- Threaded end of a drone's water pipe, where it leaves the housing. One faces ahead to the jet pipe, one down to the hose. 80 a year.
- Datum: inner face of the front panel, positive outward. The panel is 2.5 mm thick with a 51 mm hole. A lock nut G 1 1/2, 12 mm thick, holds it there; on the lower one, the nut locks the coupling instead.
- Outside, a coupling with female G 1 1/2 thread grips 16 mm.
- The coupling's nose, 31.9 mm across and 11 mm long, enters the end and seals with a 28 × 2 mm O-ring 6 mm from its shoulder.
- Behind: a 6061 pipe, 38 mm outside, 32 mm inside, joined for good.
- Load: water at 12 bar, of which it must bear twice as much, and 1.9 kN of hose pull.

Thread, seal bore and pipe seat must be concentric, so the piece is turned, from 6061-T6 because it is welded to a 6061 pipe.

The neighbours add up to the length: 2.5 mm of panel, 12 mm of nut and 16 mm of coupling make 30.5 mm, and I take 32. A shoulder 56 mm across bears on the panel round its 51 mm hole. A 4 mm groove next to it lets the thread run out, so the nut can pull the panel tight.

The bore is 32 mm, the same as the pipe's, so one diameter carries the water and seals on the O-ring. A chamfer at its mouth spares the ring.

At the back, an 8 mm deep socket of 38.2 mm centres the pipe for welding.

The thinnest section, round the welding socket, has 530 mm². Hose pull and 24 bar make 3.8 kN together, so only about 7 MPa.

CAD program (build123d, mm):

```python
"""Nipple."""

from build123d import *

G_D = 47.8
G_RELIEF_D = 44.2
G_RELIEF = 4
PIPE_D = 38
SEAL_D = 32
WELD_SOCKET = 8
NIPPLE_D = 56
NIPPLE_BACK = 14
NIPPLE_L = 32


def half_section(outside, inside):
    """The half section of a turned piece; both lists are (radius, z) with z rising."""
    return Face(Wire.make_polygon([(r, 0, z) for r, z in outside + inside[::-1]]))


SOCKET_R = PIPE_D / 2 + 0.1
NIPPLE_SECTION = ([(SOCKET_R + 4, -NIPPLE_BACK), (SOCKET_R + 4, -5), (NIPPLE_D / 2, -5), (NIPPLE_D / 2, 0), (G_RELIEF_D / 2, 0), (G_RELIEF_D / 2, G_RELIEF), (G_D / 2, G_RELIEF), (G_D / 2, NIPPLE_L - 1.8), (G_RELIEF_D / 2, NIPPLE_L)],
                  [(SOCKET_R, -NIPPLE_BACK), (SOCKET_R, WELD_SOCKET - NIPPLE_BACK), (SEAL_D / 2, WELD_SOCKET - NIPPLE_BACK), (SEAL_D / 2, NIPPLE_L - 2), (SEAL_D / 2 + 0.8, NIPPLE_L)])

with BuildPart() as nipple:
    revolve(half_section(*NIPPLE_SECTION), Axis.Z)

result = nipple.part
```
